Each leg of a spraying drone stands on a skid, and this fitting joins the two at a right angle. Heights count up the leg from the skid's axis. Both are 20 mm aluminium tubes. The skid runs through; the leg, with a 1 mm wall, starts at 12 mm. Both are cross-drilled: the skid square to the leg at height 0, the leg along the skid's direction at 23 mm. An M4 bolt goes through each hole inside a 5 mm steel sleeve 23.7 mm long, which should limit how far the joint is squeezed. A foam sleeve on the skid's outer end begins 12 mm from the leg's axis, and another fitting surrounds the leg from 33 mm up. A 3 g landing sends 200 N down the leg. Mud, water and pesticide reach it. 400 a year.

Two crossing sockets with cross bolts would need a costly mould, and 400 a year doesn't pay for one. PA12 printed in powder makes the shape directly and stands wet and chemicals.

Both bores are 20.3 mm, so the tubes slide in easily. The bolts then take up that play. Flats for head and nut lie 24 mm apart, 0.3 mm more than the steel sleeve: the nylon closes by that much, then the bolt goes solid and can't crush the tube.

The leg's bore stops at 12 mm, which leaves 1.85 mm of nylon over the top of the skid. The leg's end ring has 60 mm², so 200 N presses on it with 3.3 MPa, and the bolt needn't carry the landing.

The skid's ring is 28 mm across and 24 mm long, so it ends where the foam begins. The leg's boss is 27 mm wide across the skid, but cut to 24 mm along it, so that it too stops at the foam; it ends at 33 mm, against its neighbour.

CAD program (CadQuery, mm):

```python
"""Skid tee."""

import cadquery as cq

GEAR_SEAT_D = 20.3
GEAR_BOSS_D = 27
GEAR_GRIP = 24
CRUSH_SEAT_D = 5.3
SKID_TEE_L, SKID_TEE_TOP, SKID_TEE_BOLT_T, LEG_FROM_T = 24, 33, 23, 12

tee = (
    cq.Workplane("XZ")
    .circle((GEAR_BOSS_D + 1) / 2)
    .extrude(SKID_TEE_L / 2, both=True)
    .union(cq.Workplane("XY").circle(GEAR_BOSS_D / 2).extrude(SKID_TEE_TOP))
    .intersect(cq.Workplane("XY").box(2 * GEAR_BOSS_D, SKID_TEE_L, 3 * SKID_TEE_TOP))
)

# Sockets for the skid and the leg
tee = tee.cut(cq.Workplane("XZ").circle(GEAR_SEAT_D / 2).extrude(SKID_TEE_L, both=True))
tee = tee.cut(
    cq.Workplane("XY", origin=(0, 0, LEG_FROM_T)).circle(GEAR_SEAT_D / 2).extrude(SKID_TEE_TOP)
)

# The hole of the skid's cross bolt, with flats for its head and nut
seat = cq.Workplane("YZ", origin=(GEAR_GRIP / 2, 0, 0)).circle(10 / 2).extrude(GEAR_GRIP)
tee = (
    tee.cut(cq.Workplane("YZ").circle(CRUSH_SEAT_D / 2).extrude(GEAR_GRIP, both=True))
    .cut(seat)
    .cut(seat.mirror("YZ"))
)

# The leg's cross bolt bears on the flat ends of the tee
tee = tee.cut(
    cq.Workplane("XZ", origin=(0, 0, SKID_TEE_BOLT_T))
    .circle(CRUSH_SEAT_D / 2)
    .extrude(GEAR_GRIP, both=True)
)

result = tee
```
